- Job: sits under a wooden instrument base at each post. It passes a screw's pull into a stack of disc springs, keeps the stack centred, and carries a rubber foot.
- Datum: the part's lower face, z = 0, upward.
- Below: an M6 button-head screw (head 10.5 mm across) pulls upward on this face. A self-adhesive ring foot, 20 mm outside and 11 inside, sticks to it.
- Above: three disc springs, 23 × 8.2 × 1 mm, each 1.7 mm high when free and 1.2 mm when loaded. The lowest one stands on its inner edge. On them lies a washer 30 × 8.4 × 1.5 mm, then the board, whose 10.5 mm hole for the post is in line with the screw.
- The post's end is 9.5 mm above the datum; don't touch it or the board.
- Load: 1.2 kN from the screw, and up to 90 N from the foot when the instrument rocks.
- Wet bench, salt splashes. 1,600 a year.

The part is a flange with a neck, so it is turned from bar in stainless 303, which cuts freely and resists splashes, though less well than 304.

The flange is 20 mm across, to match the foot, and 1.4 mm thick. That is enough because the lowest spring presses at about 9 mm diameter, directly over the 10.5 mm screw head, and the 1.2 kN goes nearly straight through. Only the foot bends the flange: 90 N × 3 mm over a section of 29.5 × 1.4² / 6 = 9.6 mm³ gives 28 MPa.

The neck is 8 mm across, for springs and washer with 8.2 and 8.4 mm bores. It rises 6 mm above the flange. Springs and washer together are 3 × 1.2 + 1.5 = 5.1 mm high once the screw is tight, so a 5 mm neck would then guide all of them. But it would be too short for assembly: on free springs the washer lies 3 × 1.7 = 5.1 mm above the flange, 0.1 mm beyond such a neck. If the washer then lay more than 0.5 mm off centre, the neck's rim would catch it and the screw's pull would bypass the springs. At 6 mm the neck stands 0.9 mm in the washer from the start, and once the screw is tight it ends 0.9 mm within the board's hole, 2.1 mm below the post. Its top edge has a 0.3 mm chamfer, over which the springs drop on. The 6.3 mm bore clears the M6 screw.

CAD program (build123d, mm):

```python
"""Spring seat."""

from build123d import *

SMALL_LEAD = 0.3
FOOT_D = 20
DISC_SEAT_T, DISC_GUIDE_D, DISC_GUIDE_L, DISC_SEAT_BORE = 1.4, 8, 6, 6.3  # thickness of the flange, diameter and height of the neck, which reaches into the washer even on free springs, bore
Z = Vector(0, 0, 1)


def turned(profile, at=(0, 0, 0), way=Z, mode=Mode.ADD):
    """Revolves (radius, length) points about the line from at along way."""
    frame = Plane(at, z_dir=way)
    with BuildSketch(Plane(at, x_dir=frame.x_dir, z_dir=-frame.y_dir)) as section:
        with BuildLine():
            Polyline(*profile, close=True)
        make_face()
    revolve(section.sketch, Axis(at, way), mode=mode)


bore, guide, top = DISC_SEAT_BORE / 2, DISC_GUIDE_D / 2, DISC_SEAT_T + DISC_GUIDE_L
with BuildPart() as part:
    turned([(bore, 0), (FOOT_D / 2, 0), (FOOT_D / 2, DISC_SEAT_T), (guide, DISC_SEAT_T), (guide, top - SMALL_LEAD), (guide - SMALL_LEAD, top), (bore, top)])

result = part.part
```
